In a robot's wrist, a reducer's output is screwed to the inner face of an aluminium cheek 5 mm thick, and something must centre the two on each other and also hold a small bearing for the reducer's input shaft. The cheek has a 20 mm bore, and the reducer's face has a 20 mm recess, 3 mm deep, in line with it. The bearing is 8 × 16 × 5 mm, goes in from the cheek's outer face and lies flush with it; it must be free to shift a little along its axis, and it carries about 0.3 kN from a belt; 500 a year.

One turned ring does both jobs. It is 7.5 mm long: 5 mm fill the cheek and 2.5 mm reach into the reducer's recess, which leaves 0.5 mm at the bottom so that the reducer seats on the cheek and not on the bush.

The outside is 20.02 mm, a light press fit in cheek and recess. That fit closes the bore, so I turn the bearing's seat 0.03 mm over 16 mm, and the ring still slides after pressing. The seat is 5.5 mm deep for a 5 mm bearing, so the bearing can float, and a 13.5 mm bore behind it leaves a shoulder.

The wall round the bearing is 2 mm. The load is small and the fits matter, so free-cutting steel suits it, with outside and seat turned in one grip to keep them true to each other.

The part in build123d (millimetres):

```python
"""Centring bush."""

from types import SimpleNamespace as Sizes
from build123d import *

X, Y, Z, ZERO = Vector(1, 0, 0), Vector(0, 1, 0), Vector(0, 0, 1), Vector(0, 0, 0)
BEARINGS = {"688": (8, 16, 5), "628": (8, 24, 8), "6002": (15, 32, 9), "6805": (25, 37, 7), "6813": (65, 85, 10), "6814": (70, 90, 10)}
TIGHT = 0.02
RING_PLAY = 0.01
A5_REDUCER = Sizes(od=64, length=18, pcd=56, n=6, spigot=46, spigot_l=2, out=44, out_pcd=34, out_m=4, recess=20)
FORK = Sizes(gap=30, floor=35, wall=16, face=45, crotch=84, corner=8.5, cap=55, cover_end=296, web_y=455, web_back=464, web_d=55, throat=34)


def facing(at, way, across=None):
    """The plane at a point that looks along way."""
    way = Vector(way).normalized()
    across = Vector(across) if across is not None else Y if abs(way.X) > 0.9 else X
    return Plane(Vector(at), x_dir=across - way * across.dot(way), z_dir=way)


def turn(profile, at=ZERO, way=Z, mode=Mode.ADD):
    """Revolves a profile of (radius, distance along way)."""
    plane = facing(at, way)
    with BuildSketch(Plane(plane.origin, x_dir=plane.x_dir, z_dir=-plane.y_dir)) as half:
        Polygon(*profile, align=None)
    revolve(half.sketch, Axis(plane.origin, plane.z_dir), mode=mode)


def centring_bush_profile():
    """It centres the A5 reducer in the cheek and holds the floating bearing of its shaft. Its bore closes by the press fit."""
    r, length, (_, outer, width) = (A5_REDUCER.recess + TIGHT) / 2, FORK.floor - FORK.gap + 2.5, BEARINGS["688"]
    outer, width = outer + RING_PLAY + TIGHT, width + 0.5
    return [(r, 0), (r, length - 0.5), (r - 0.5, length)], [(6.75, length), (6.75, width), (outer / 2, width), (outer / 2, 0.4), (outer / 2 + 0.4, 0)]


outside, inside = centring_bush_profile()
with BuildPart() as bush:
    turn(outside + inside)

result = bush.part
```
